A 300 mm vacuum gate valve carries its gate on a carriage that rolls inside a flat steel pocket. Small wheels at the carriage's edges run on the pocket's narrow walls.

- Turns on a 6000 ball bearing, 10 x 26 x 8 mm. A washer of 16 mm outside and 1.2 mm thickness lies against each side of its inner ring.
- Runs in a fork that keeps its full width of 10.7 mm to 17 mm behind the axle.
- With the carriage midway, the axle is 17 mm from the 304L wall; 1.5 mm of play must remain there.
- A dressed weld seam runs along the wall. The wheel's middle plane wanders from 0.7 mm on one side of it to 1.3 mm on the other, and the tread mustn't ride on the seam.
- Bears up to about 650 N as the gate locks.
- Rolls 339 mm each way, for 80,000 cycles.
- Works at 1e-9 mbar; baked at 150 °C.
- 480 a year.

The axle's 17 mm to the wall, less 1.5 mm of play, gives a radius of 15.5 mm, so the wheel is 31 mm across.

The seam decides the tread. A groove 4 mm wide and 0.8 mm deep runs round its middle. With 1.3 mm of wander the seam's line stays 0.7 mm inside the groove's edge, and the load rests on a land at each side. Under the groove 1.7 mm of metal is left round the bearing.

The bearing is pressed in against a lip 0.8 mm thick. The wheel is 9.6 mm wide, while bearing and washers make 10.4 mm, so the washers meet the fork first and the turning wheel stays clear of it.

I turn it from 17-4PH and grind the tread. This steel is stronger than the 304L wall, so the two narrow lands keep their shape.

The part in FreeCAD (millimetres):

```python
"""Side wheel. The groove in its tread straddles the pocket's seam."""

import FreeCAD as App
import Part
from FreeCAD import Vector

SIDE_WHEEL_D = 31
WHEEL_LIP = 0.8
WHEEL_PRESS = 0.015
SEAM_GROOVE_W = 4
SEAM_GROOVE_DEPTH = 0.8
SIDE_WHEEL_BEARING = (10, 15.1, 26, 8)  # 6000


def turned(points):
    """Revolves a closed outline of (radius, z) about Z."""
    outline = Part.makePolygon([Vector(r, 0, z) for r, z in points + points[:1]])
    return Part.Face(outline).revolve(Vector(0, 0, 0), Vector(0, 0, 1), 360)


def ring_outline(bore, outside, z0, z1):
    return [(bore / 2, z0), (outside / 2, z0), (outside / 2, z1), (bore / 2, z1)]


def tyre(d, bearing):
    """A wheel with a straight tread; its bearing is pressed in against a lip."""
    tread, seat, lip = d / 2, (bearing[2] - WHEEL_PRESS) / 2, -bearing[3] / 2
    side = WHEEL_LIP - lip
    return turned([(seat - 1.5, -side), (tread - 0.5, -side), (tread, 0.5 - side), (tread, side - 0.5), (tread - 0.5, side),
                   (seat + 0.5, side), (seat, side - 0.5), (seat, lip), (seat - 1.5, lip)])


plain = tyre(SIDE_WHEEL_D, SIDE_WHEEL_BEARING)
groove = turned(ring_outline(SIDE_WHEEL_D - 2 * SEAM_GROOVE_DEPTH, SIDE_WHEEL_D, -SEAM_GROOVE_W / 2, SEAM_GROOVE_W / 2))

result = plain.cut(groove)
Part.show(result)
```
